Design the housing that carries the tool flange of a welding robot and tilts about the wrist. Origin is the wrist centre, x along the tool axis, y along the tilt axis.

- Tilt reducer: output face at y = 60, six M4 threads on a 62 mm circle. Peak torque 56 N m.
- Input shaft on the y axis, in a 20 mm sleeve with a 32 mm collar, 3 mm thick, at the reducer face. It drives a bevel pair with its apex at y = 38, which needs 42 mm diameter from y = 24 to 54.
- Second shaft along x at y = 38, in a 20 mm sleeve from x = 22 to 157, its 23.6 mm collar on a 0.5 mm shim at x = 154.5.
- Tool flange on the x axis: rear bearing 47 × 7 at x = 146–153, gear 63.4 mm across at x = 159–169, front cover joint at x = 174. The cover has a 68.96 mm spigot, 2 mm long, and six M3 screws on a 77.6 mm circle, the first 30° from the y axis.
- The torch cable fills the other side: stay beyond y = 16 near the wrist centre and y = 21 from x = 65 to 130. The torch's 20 mm stem comes back through the flange to meet it, with a nut 34.6 mm across corners that ends at x = 137.
- The housing tilts 90° up and 135° down past the forearm. The forearm's beam ends 49 mm behind the wrist centre, and its hub holds the reducer beyond y = 63. Right down, the forearm's cast underside stands at about z = −16.5, from x = 64 to 74. The forearm's zero notch, 4 mm wide, is at 75° from x toward z.

400 a year; greased inside.

The torch cable takes one side, so the housing can't be a fork. It is a hub, a single arm and a round head. A356 keeps the tilting mass low. The piece is cast solid in sand, parted through the middle, and all bores are machined, because the two shafts and the flange have to line up.

The arm is about 32 mm square with rounded corners, round the reamed 20 mm bore. Its inner edge lies at y = 22.4, clear of the cable's end. Even a 32 mm round with that bore would see only about 21 MPa at 56 N m.

With the wrist folded 135° down, a plain arm with its flank at z = −16 would clear the forearm by only about 0.5 mm. Sand castings can vary by 1 mm, so the two could touch. The flank is therefore milled back 1.5 mm, to z = −14.5, from x = 55 to 85, which makes the gap about 2 mm. As the milled flank doesn't vary with its casting, 1 mm is left if the forearm comes out 1 mm too thick. A 16 mm cutter does this from the reducer's side, in one setting with the reducer face, and leaves the ends of the cut rounded. That leaves 4.5 mm of wall over the bore, and even a 29 mm round would see only about 30 MPa.

The hub is 78 mm across and runs from y = 17 to 60. Six M4 screws pass right through it into the reducer, with sunk heads. A 47 mm opening on the cable side lets the bevel wheel in and takes a pressed cap.

In the head, a 69 mm bore clears the gear by 2.8 mm all round and also centres the front cover. A notch on the reducer face marks the axis's zero.

The model, in OpenSCAD:

```openscad
// Tilt housing.

$fn = 96;
eps = 0.01;

DRAFT = 1.5;
LEAD_IN = 0.5;
PITCH_3 = 0.5;
CLEAR_4 = 4.5;
PRESS_FIT = 0.03;
SHIM = 0.5;  // under the collar of the second shaft's sleeve; peeled to set the bevel mesh
SYNC_NOTCH = [4, 2.5];  // width, depth
TAIL_BEARING_OUTSIDE = 47;
BEVEL_CAP = [47, 7];  // diameter, depth
FLANGE_WHEEL = 62;  // teeth, module 1
FLANGE_PINION = 14;
SHAFT_6 = [(FLANGE_WHEEL + FLANGE_PINION) / 2, 0];
SLEEVE_COLLAR = 155;
REDUCER_OUTPUT = 60;
OUTPUT_BOLTS = circle_of(6, 31, 30);
HUB_INNER = 17;
HEAD_START = 140;
HEAD_JOINT = 174;
HEAD_RADIUS = 43;
TILT_HUB = 78;
TILT_ARM = [[47, -9, 7], [54.6, 0, 0], [47, 9, 7], [30, 9, 7], [22.4, 0, 0], [30, -9, 7]];  // y, z, radius
ARM_RELIEF = [[55, -22.5], [85, -22.5]];  // path of a 16 cutter; takes the flank back to z = -14.5, clear of the forearm with the wrist right down
TILT_HEAD = [
    [0, HEAD_START - 2],
    [34, HEAD_START - 2],
    [HEAD_RADIUS, HEAD_START + 6],
    [HEAD_RADIUS, HEAD_JOINT],
    [0, HEAD_JOINT]
];  // radius, level
HEAD_BOLTS = circle_of(6, 38.8, 30);

function polar(radius, angle) = radius * [cos(angle), sin(angle)];
function circle_of(count, radius, first = 0) =
    [for (k = [0 : count - 1]) polar(radius, first + 360 * k / count)];

// Places on the housing whose z points out of the named side
module on_x(level) translate([level, 0, 0]) rotate([90, 0, 90]) children();
module on_y(level) translate([0, level, 0]) rotate([-90, 0, 0]) children();
module on_minus_y(level) translate([0, level, 0]) rotate([90, 0, 0]) children();

module at(points) for (p = points) translate(p) children();

// Holes go down from z = 0
module bore(d, depth) translate([0, 0, -depth]) cylinder(d = d, h = depth + eps);

module seat(d, depth) {
    r = d / 2;
    rotate_extrude()
        polygon([[0, eps], [r + LEAD_IN, eps], [r + LEAD_IN, 0],
                 [r, -LEAD_IN], [r, -depth], [0, -depth]]);
}

module tap(d, pitch, depth) {
    r = d / 2;
    core = r - pitch / 2;
    floor_depth = depth + 2 * pitch;
    rotate_extrude()
        polygon([[0, eps], [r, eps], [r, -depth], [core, -depth],
                 [core, -floor_depth], [0, -floor_depth - core * tan(20)]]);
}

// A slot in x and z, milled between two levels of y
module slot(a, b, width, start, end)
    translate([0, end, 0]) rotate([90, 0, 0])
        linear_extrude(end - start)
            hull() at([a, b]) circle(d = width);

module head() {
    reach = 50;
    start = HEAD_START - 1;
    fall = reach * tan(DRAFT);
    intersection() {
        on_x(0) rotate_extrude() polygon(TILT_HEAD);
        // back face, with draft to both sides of the parting
        rotate([90, 0, 0])
            linear_extrude(2 * reach, center = true)
                polygon([[start, 0], [start + fall, -reach], [HEAD_JOINT + 1, -reach],
                         [HEAD_JOINT + 1, reach], [start + fall, reach]]);
    }
}

module arm()
    on_x(0) linear_extrude(HEAD_JOINT) hull() {
        polygon([for (c = TILT_ARM) [c[0], c[1]]]);
        for (c = TILT_ARM)
            if (c[2] > 0) translate([c[0], c[1]]) circle(c[2]);
    }

// Parted on z = 0.
module tilt_body() {
    head();
    arm();
    on_y(HUB_INNER) cylinder(d = TILT_HUB, h = REDUCER_OUTPUT - HUB_INNER);
}

module tilt_faces() {
    // At an axis's zero the notches of its two links stand in line, and a gauge blade drops into both
    slot(polar(37.5, 75), polar(42, 75), SYNC_NOTCH[0],
         REDUCER_OUTPUT - SYNC_NOTCH[1], REDUCER_OUTPUT + 1);
    slot(ARM_RELIEF[0], ARM_RELIEF[1], 16, 20, 60);
}

module tilt_holes() {
    // reducer side of the hub
    on_y(REDUCER_OUTPUT) bore(33, 3);
    on_y(57) seat(20, 4);
    on_y(REDUCER_OUTPUT) at(OUTPUT_BOLTS) bore(CLEAR_4, 43);

    // inner side of the hub
    on_minus_y(HUB_INNER) seat(BEVEL_CAP[0], BEVEL_CAP[1]);
    on_minus_y(24) bore(42, 30);
    on_minus_y(HUB_INNER) at(OUTPUT_BOLTS) bore(8, 5);

    // head
    on_x(HEAD_JOINT) seat(69, 17);
    on_x(HEAD_JOINT) at([SHAFT_6]) bore(24, HEAD_JOINT - SLEEVE_COLLAR + SHIM);
    on_x(157) seat(TAIL_BEARING_OUTSIDE - PRESS_FIT, 11);
    on_x(146) bore(41, 8);
    on_x(SLEEVE_COLLAR - SHIM) at([SHAFT_6]) bore(20, 137 - SHIM);
    on_x(HEAD_JOINT) at(HEAD_BOLTS) tap(3, PITCH_3, 8);
}

difference() {
    tilt_body();
    tilt_faces();
    tilt_holes();
}
```
